- One end wall of a machine's control console, with the way in for service.
- Datum: the lower back corner; sizes run forward and up.
- The console's bent sheets meet the wall along this outline: back 573 mm high, top 148 mm deep, a screen face down to 300 forward and 128 up, a desk down to 495 forward and 83 up, then straight down. Their bends have a 10 mm outside radius; the one between screen face and desk bends inward, so its face has 8 mm.
- Inside, a wired plate lies flat against the 2 mm back sheet, from 145 to 440 mm up. Its units reach 124 mm forward. To come out it moves 25 mm forward, then sideways through this wall.
- A flat, screwed door must close the opening against dust.
- 60 a year.

Service decides this wall: the wired plate has to leave through it in one piece.

The opening runs from 30 to 500 mm up, well beyond the plate's 145 to 440 mm. Its rear edge is 22 mm from the back. Once moved forward, the plate's rear face is at 27 mm and passes with 5 mm to spare. The front edge follows the slope of the screen face, so the units pass and a frame of sheet remains all round for stiffness.

The wall is 2 mm DC01, laser-cut flat, with 10 mm corners to match the bends that it is welded to. Only between screen face and desk, where the sheet's face has 8 mm, does the wall stand 0.3 mm proud, too little to trouble the weld.

A thread cut in 2 mm sheet would soon strip, so ten 5.4 mm holes take M4 clinch nuts. They sit 10 mm outside the opening's edge, where the door can overlap and cover the gap.

Five nuts, one at each corner, would be too few to keep dust out: they would lie 490 mm apart along the rear edge and 426 mm along the sloping one, and a 2 mm door can gape between them. So five more sit on the same lines, two evenly spaced along each of these edges and one midway along the bottom, and no two neighbours are over 165 mm apart.

The door's designer is asked for 4.5 mm holes at the same ten places and a 3 mm foam gasket, 20 mm wide, between door and wall. With the gasket squeezed to 2 mm, door, gasket, wall and nut are 8 mm thick together, so the door's screws are to be M4 x 10.

The model, in CadQuery:

```python
"""Door side. The console's far side; the mounting plate comes out through it."""

import cadquery as cq

CLINCH = {3: (4.2, 6.3, 1.5), 4: (5.4, 7.9, 2), 5: (6.4, 8.7, 2)}  # self-clinching nuts: hole, body, height
CONSOLE_T = 2
NOSE, KNEE, BROW = (-495, 83), (-300, 128), (-148, 573)  # corners of its outline: x, z
CONSOLE_DOOR, CONSOLE_DOOR_LAP = [(-12, 20), (-12, 510), (-147, 510), (-285, 107), (-285, 20)], 10  # its corner screws: x, z
DOOR_BETWEEN = [(-12, 183), (-12, 347), (-193, 376), (-239, 241), (-148, 20)]  # the screws between them, so that the door can't gape


def make_console_side():
    outline = [(0, 0), (0, BROW[1]), BROW, KNEE, NOSE, (NOSE[0], 0)]
    return (
        cq.Workplane("XZ")
        .polyline(outline)
        .close()
        .extrude(-CONSOLE_T)
        .edges("|Y")
        .edges("not <Z")
        .fillet(5 * CONSOLE_T)
    )


def console_door(lap):
    """The door, its outline so far outside its screws."""
    return (
        cq.Workplane("XZ")
        .polyline(CONSOLE_DOOR)
        .close()
        .offset2D(lap, "intersection")
        .extrude(-CONSOLE_T)
        .edges("|Y")
        .fillet(6)
    )


screw_holes = (
    cq.Workplane("XZ")
    .pushPoints(CONSOLE_DOOR + DOOR_BETWEEN)
    .circle(CLINCH[4][0] / 2)
    .extrude(-CONSOLE_T)
)

result = make_console_side().cut(console_door(-CONSOLE_DOOR_LAP)).cut(screw_holes)
```
